- Carries the last gear of a meat grinder's gearbox and turns the auger through a coupling, at 165 rpm.
- Datum: front face of the front bearing; positive to the rear.
- Front bearing 25 × 52 × 15 mm at 0 to 15; rear bearing 20 × 47 × 14 mm at 66 to 80.
- Gear: 25 mm bore, at 40 to 62, driven by an 8 × 7 × 20 mm key.
- Oil seal for a 24 mm shaft, at -8 to -1. It is already in the housing when the shaft goes in from the rear.
- Coupling: 18.1 mm square socket, at -102 to -54, with a 5 mm cross pin at -65. The auger's tail fills it as far as -78.
- Torque 49 N m, 120 N m in a jam, either way. The gear adds 2.4 kN sideways in a jam.
- Meat juice may reach the front end. Yearly need: 3,000.

Juice at one end and a rubbing seal ask for a stainless steel that hardens, so the shaft is 420 bar, turned, milled, induction hardened and ground on its seats.

The diameters step so that everything goes on from an end. The front bearing passes over the 24 mm seal land to its 25 mm seat and stops at a 30 mm collar. The gear comes from the rear and stops at the collar's other side. The rear bearing sits on 20 mm against the shoulder of the gear's seat. A 20° cone in front of the seal land opens the seal's lip as the shaft is pushed through.

The front 22 mm is milled to an 18 mm square. Even taken as an 18 mm round, it sees only 16 × 120,000 / (π × 18³) = 105 MPa in a jam, away from the cross hole. The cross hole is 5.2 mm, looser than the pin, so the square carries the torque and the pin only keeps the coupling on. The shaft ends 2 mm short of the auger's tail.

CAD program (CadQuery, mm):

```python
"""Output shaft, along Z, positive to the rear. The brief's datum, the front face of the front bearing, is at Z = 254."""

from math import radians, tan
import cadquery as cq

DRIVE_SQUARE = 18
PRESS = 0.03
BOSS_X = 269
LID_X = 320
FRONT_BEARING = (25, 52, 15)
REAR_BEARING = (20, 47, 14)
OUTPUT_SEAL = (24, 40, 7)
SECOND_X = (294, 316)
OUTPUT_SEAT = 25
OUTPUT_COLLAR = 30
OUTPUT_KEY = (8, 7, 20, 4)
COUPLING_D, COUPLING_X, SHAFT_FRONT, CROSS_PIN_D, CROSS_PIN_X = 35, (152, 200), 178, 5, 189
NOSE_SHAFT_D, LEAD_IN = 21.5, 20  # the lead-in that DIN 3760 asks for the output seal


def turned(*outline):
    """The outline, as (diameter, z), revolved about the Z axis."""
    points = [(d / 2, z) for d, z in outline]
    return cq.Workplane("XZ").polyline(points).close().revolve(360, (0, 0, 0), (0, 1, 0))


def steps(z, *lands):
    """A shaft's contour from its end at z: (diameter, up to z) for each land, each with a chamfer."""
    contour, way = [], 1 if lands[0][1] > z else -1
    for d, end in lands:
        contour += [(d - 1, z), (d, z + way * 0.5), (d, end)]
        z = end
    return contour


OUTPUT_END = LID_X + REAR_BEARING[2]
FRONT_JOURNAL, FRONT_X = FRONT_BEARING[0] + 0.01, BOSS_X - FRONT_BEARING[2]
OUTPUT_REAR = [(REAR_BEARING[0] + 0.01, LID_X), (OUTPUT_SEAT + PRESS, SECOND_X[0]), (OUTPUT_COLLAR, BOSS_X + 2)]


def output_front():
    """Nose, lead-in, seal land and bearing seat; the land is the smaller, so that the bearing passes clear of it."""
    land = OUTPUT_SEAL[0]
    return [
        *steps(SHAFT_FRONT, (NOSE_SHAFT_D, COUPLING_X[1])),
        (land, COUPLING_X[1] + (land - NOSE_SHAFT_D) / 2 / tan(radians(LEAD_IN))),
        (land, FRONT_X - 1),
        (FRONT_JOURNAL, FRONT_X),
        (FRONT_JOURNAL, BOSS_X),
        *steps(BOSS_X, (OUTPUT_COLLAR, BOSS_X + 1)),
    ]


shaft = turned((0, SHAFT_FRONT), *output_front(), *steps(OUTPUT_END, *OUTPUT_REAR)[::-1], (0, OUTPUT_END))
centre = turned((0, SHAFT_FRONT), (3.5, SHAFT_FRONT), (0, SHAFT_FRONT + 3))

square_end = (
    cq.Workplane("XY", origin=(0, 0, SHAFT_FRONT))
    .circle(DRIVE_SQUARE * 2)
    .rect(DRIVE_SQUARE, DRIVE_SQUARE)
    .extrude(COUPLING_X[1] - SHAFT_FRONT)
)

keyseat = (
    cq.Workplane("YZ", origin=(OUTPUT_SEAT / 2 - OUTPUT_KEY[3], 0, sum(SECOND_X) / 2))
    .slot2D(OUTPUT_KEY[2], OUTPUT_KEY[0], 90)
    .extrude(OUTPUT_KEY[1])
)

cross_pin = (
    cq.Workplane("YZ", origin=(0, 0, CROSS_PIN_X))
    .circle((CROSS_PIN_D + 0.2) / 2)
    .extrude(COUPLING_D, both=True)
)

result = shaft.cut(centre).cut(square_end).cut(keyseat).cut(cross_pin)
```
